A spray bar lies in the open notch of a block on a robot's tool, and this piece ties the two together across their flush front faces. Along the bar from the robot's flange axis, the block runs from 198 to 312 mm, is 56 mm wide and has M3 threads at 215 and 271 mm, ±24 mm from the middle; the bar starts at 284 mm and has M3 threads at 289.5 and 304.5 mm, ±9.5 mm. The first nozzle block begins at 313 mm, the bar's weight at 3 g bends the joint by 5 N m, release agent wets everything, and 200 are needed a year.

A strap over the joint has to take 5 N m in bending and end before 313 mm. A flat plate does both, so I laser cut it from 3 mm 5052-H32, which resists the wet agent.

It covers the whole front of the block, 114 x 56 mm, because the width gives it its strength. Across a row of two 3.4 mm holes 49 mm remain, so the stress is 5,000 / (49 x 3.04² / 6) = 66 MPa, about a third of the alloy's yield.

Eight M3 holes join it, four to each piece. The two rows in the bar are 15 mm apart, so a screw there sees at most 5 / 0.015 / 2 = 170 N. The two corners at the bar's end are cut back by 8 mm, and all corners are rounded by 2 mm.

The part in CadQuery (millimetres):

```python
"""Adapter plate."""

import cadquery as cq

CLEAR = {3: 3.4, 4: 4.5, 5: 5.5, 6: 6.6, 8: 9, 10: 11, 12: 13.5, 16: 17.5}
SHEET = 3.04


def corners(a, b, centre=(0, 0)):
    return [(centre[0] + i * a, centre[1] + j * b) for i, j in ((1, 1), (-1, 1), (-1, -1), (1, -1))]


ADAPTER_START = 198
ADAPTER_END = 312
ADAPTER_SIZE = (44, 56)
ADAPTER_SCREWS, BAR_SCREWS = corners(28, 24, (243, 0)), corners(7.5, 9.5, (297, 0))


def make_adapter_plate():
    half = ADAPTER_SIZE[1] / 2
    return (
        cq.Workplane("XY")
        .polyline([
            (ADAPTER_START, -half),
            (ADAPTER_END - 8, -half),
            (ADAPTER_END, 8 - half),
            (ADAPTER_END, half - 8),
            (ADAPTER_END - 8, half),
            (ADAPTER_START, half),
        ])
        .close()
        .extrude(SHEET)
        .edges("|Z")
        .fillet(2)
        .faces(">Z")
        .workplane(origin=(0, 0, SHEET))
        .pushPoints(ADAPTER_SCREWS + BAR_SCREWS)
        .hole(CLEAR[3])
    )


result = make_adapter_plate()
```
